Needed 200,000 times a year, this part closes the underside of a splash-proof hobby servo and keeps the parts inside from falling out when the parcel is dropped. It meets a case rim of 14.3 × 27.8 mm with a round-ended opening 11.9 mm wide; from the middle of that rim, the case's four 1.5 mm holes lie at (±5.5, ±12.25), a 4.5 g motor ends in a 3.5 mm boss 0.2 mm above the rim at y = -7.45, and a circuit board 11.4 mm wide has its underside 2.05 mm above the rim between y = -2.05 and 10.85. A rubber lead seal with a 6.8 mm flange sits in the rear wall at y = 13.9 and must be pressed down by a flat face, and nothing may reach more than 5 mm below the rim. The motor's can, 10 × 8 mm, ends 1 mm above the rim; its two solder tags, at x = ±3.5, and the wires from them to the board reach about 1.3 mm below it.

A shallow tray in ABS does this with one straight-opening mould. It is 3.5 mm deep outside with a 1.2 mm base, which leaves 2.3 mm below the rim for the motor's tags and wires.

A lip 0.8 mm high enters the case with 0.04 mm of play a side and locates the cover. It stops short of the lead seal, so that the flat joint face can press on the rubber. Outside the lip runs a groove 0.72 × 0.37 mm for a 0.5 mm cord, which the case squeezes by 26%. The groove passes inside the screw holes, so water in a hole stays outside the seal.

Four posts support the board. A fifth, 3.5 mm across, ends 0.25 mm under the motor's boss. In a drop the lip catches the motor first, as its top stands 0.2 mm under the edge of the can; the post backs it up. Both gaps are clear enough that both joints close first. It is cored out to limit sink in the base.

The corners are relieved by 0.6 mm, which sinks the 0.5 mm screw heads below the base. Each head bears on 2.9 mm of solid plastic.

The model, in build123d:

```python
"""Bottom cover. The middle of the case's rim lies at (0, -6.75, 3.5); the underside of the base is at z = 0."""

from math import radians, tan
from build123d import *

WIDTH = 14.0
LENGTH = 27.5
CORNER = 1.0
LOWER_SEAM = 3.5
UPPER_SEAM = 18.2
WALL, FLOOR, BASE, DRAFT, INNER_BLEND = 1.05, 1.1, 1.2, 0.6, 0.3
SLOPE = tan(radians(DRAFT))
SPAN = LENGTH - WIDTH  # between the centres of the two round ends of the inside
CASE_Y, REAR = -SPAN / 2, WIDTH / 2
FLARE = (UPPER_SEAM - LOWER_SEAM) * SLOPE  # draft makes the middle case this much wider, a side, at its open end
ROOM_R = WIDTH / 2 - WALL  # the inside at both seams
TAB_EDGE = 0.25
RELIEF, RELIEF_DEPTH, RELIEF_CORNER = 3.6, 0.6, 1.6
SCREW_INSET = 1.5
SCREW_CLEAR = 1.5
SCREWS = [(x * (WIDTH / 2 - SCREW_INSET), CASE_Y + y * (LENGTH / 2 - SCREW_INSET)) for x in (1, -1) for y in (1, -1)]
GROOVE_W = 0.72
GROOVE_DEPTH = 0.37
LIP_R, LIP_T, LIP_H, LEAD_IN = ROOM_R - 0.04, 1.2, 0.8, 0.3
NOTCH_W = 5.4
FLANGE = 0.7
MOTOR_AXIS = (0, -14.2)
MOTOR_L = 12.0
MOTOR_FACE = 16.5
MOTOR_TAIL_D = 3.5
MOTOR_TAIL_H = 0.8
STACK_PLAY = 0.25
BOARD_Z = 5.55
BOARD_POSTS, POST_SIZE = [(x, y) for x in (5.0, -5.0) for y in (0, -6.0)], (1.0, 1.4)


def level(z):
    return Plane.XY.offset(z)


def inside(radius, z):
    """The round-ended outline that rooms, lips and seal grooves follow."""
    with BuildSketch(level(z), mode=Mode.PRIVATE) as outline:
        with Locations((0, CASE_Y)):
            SlotCenterToCenter(SPAN, 2 * radius, rotation=90)
    return outline.sketch


def band(inner, outer, z):
    return inside(outer, z) - inside(inner, z)


def outside(z, more=0.0):
    with BuildSketch(level(z), mode=Mode.PRIVATE) as outline:
        with Locations((0, CASE_Y)):
            RectangleRounded(WIDTH + 2 * more, LENGTH + 2 * more, CORNER + more)
    return outline.sketch


def discs(places, d, z):
    with BuildSketch(level(z), mode=Mode.PRIVATE) as outline:
        with Locations(*places):
            Circle(d / 2)
    return outline.sketch


def room(outline, height, blend):
    """The drafted space that a core leaves, rounded at its far end."""
    with BuildPart(mode=Mode.PRIVATE) as part:
        extrude(outline, height, taper=DRAFT)
        fillet(part.edges().group_by(Axis.Z)[-1 if height > 0 else 0], blend)
    return part.part


with BuildPart() as cover:
    extrude(outside(LOWER_SEAM, FLARE), -LOWER_SEAM, taper=2 * DRAFT)
    fillet(cover.edges().group_by(Axis.Z)[0], TAB_EDGE)
    with BuildSketch():  # corner reliefs, which seat the screw heads
        with Locations((0, CASE_Y)):
            with GridLocations(WIDTH, LENGTH, 2, 2):
                RectangleRounded(2 * RELIEF, 2 * RELIEF, RELIEF_CORNER)
    extrude(amount=RELIEF_DEPTH, mode=Mode.SUBTRACT)

    # Locating lip, room and seal groove
    extrude(inside(LIP_R, LOWER_SEAM), LIP_H)
    chamfer(cover.edges().group_by(Axis.Z)[-1], LEAD_IN)
    add(room(inside(LIP_R - LIP_T, LOWER_SEAM + LIP_H), BASE - LOWER_SEAM - LIP_H, 2 * INNER_BLEND), mode=Mode.SUBTRACT)
    extrude(band(LIP_R, LIP_R + GROOVE_W, LOWER_SEAM - GROOVE_DEPTH), GROOVE_DEPTH, dir=(0, 0, 1), mode=Mode.SUBTRACT)
    with Locations((0, 0, LOWER_SEAM)):  # the lip stops short of the grommet
        Box(NOTCH_W + 2 * FLANGE + 0.4, REAR, LIP_H, align=(Align.CENTER, Align.MIN, Align.MIN), mode=Mode.SUBTRACT)

    # Four posts under the board, one under the motor's tail, and the screw holes
    with BuildSketch(level(BOARD_Z)):
        with Locations(*BOARD_POSTS):
            Rectangle(*POST_SIZE)
    extrude(amount=BASE / 2 - BOARD_Z, taper=-DRAFT)
    tail = MOTOR_FACE - MOTOR_L - MOTOR_TAIL_H - STACK_PLAY
    extrude(discs([MOTOR_AXIS], MOTOR_TAIL_D, BASE), tail - BASE, taper=2 * DRAFT)
    extrude(discs([MOTOR_AXIS], MOTOR_TAIL_D - 2 * FLOOR, tail), BASE - tail, mode=Mode.SUBTRACT)
    extrude(discs(SCREWS, SCREW_CLEAR + 0.1, 0), LOWER_SEAM, mode=Mode.SUBTRACT)

result = cover.part
```
